A powered thumb moves by screwing itself along a nut that tilts in a fork. The nut is wanted, 500 a year. Measure from the axis it tilts on, up the screw.

- Fork: 8.4 mm wide, with a fixed 3 mm pin right across it.
- Stainless screw: M4 x 0.7, greased. Its tip is 2.4 mm up with the thumb open and 13.2 mm up when closed. Its thread's upper end comes down to 23.1 mm when open.
- A steel guide with a 7 mm bore slides on the nut's outside, and must be held straight by it. Its lower end is 5.1 mm up with the thumb open and 15.9 mm up when closed.
- With the thumb open, a brass stop washer is 23.7 mm up. The nut should meet that just past open, and never the end of the screw's thread.
- Thrust: 295 N along the screw.

Two dangers shape this nut: the screw's tip hitting the pin, and the thread jamming at its upper end. The second is solved by a counterbore. The thread runs from 12 to 21 mm, and above it the mouth is opened to 4.2 mm, so the last turns of the screw never enter a thread. The nut ends at 23.5 mm and meets the washer 0.2 mm past open. Below the thread the bore is also 4.2 mm, and the open screw's tip stays 0.9 mm above the pin.

When closed, over 7 mm of thread is still engaged, and the guide still has about 7 mm of the nut in its bore, less the chamfers. When open, it stays 1.3 mm above the head, which ends at 3.8 mm. Phosphor bronze runs well on stainless, both in the thread and on the outside, which is turned to 6.95 mm for the guide.

The head is turned to 10 mm and milled to 8 mm across flats for the fork. It is cross-reamed to 3.03 mm. The pin bears on what the bore leaves: 295 / (3 x 3.8) = 26 MPa.

The model, in CadQuery:

```python
"""Trunnion nut. Its mouth is counterbored, so that its thread stays off the end of the screw's."""

import cadquery as cq

RUN = 0.03
NUT_D = 7
SCREW_D = 4
TRUNNION_L = 23.5
TRUNNION_THREAD = (12, 21)

NUT_BORE = SCREW_D + 0.2
TRUNNION_FLATS, TRUNNION_HOLE = 8, 3 + RUN


def trunnion_profile():
    """(radius, z) from the head up."""
    r = NUT_D / 2 - 0.025
    return [(4.2, -3.6), (5, -2.8), (5, 2.8), (r, 3.8), (r, TRUNNION_L - 0.3), (r - 0.3, TRUNNION_L)]


profile, (low, high), room, r = trunnion_profile(), TRUNNION_THREAD, NUT_BORE / 2, SCREW_D / 2
nut = (
    cq.Workplane("XZ")
    .polyline([(room, profile[0][1]), *profile, (room, TRUNNION_L), (room, high), (r, high), (r, low), (room, low)])
    .close()
    .revolve(360, (0, 0), (0, 1))
    .intersect(cq.Workplane("XY").box(TRUNNION_FLATS, 12, 60))
    .cut(cq.Workplane("YZ").circle(TRUNNION_HOLE / 2).extrude(TRUNNION_FLATS, both=True))
)

result = nut
```
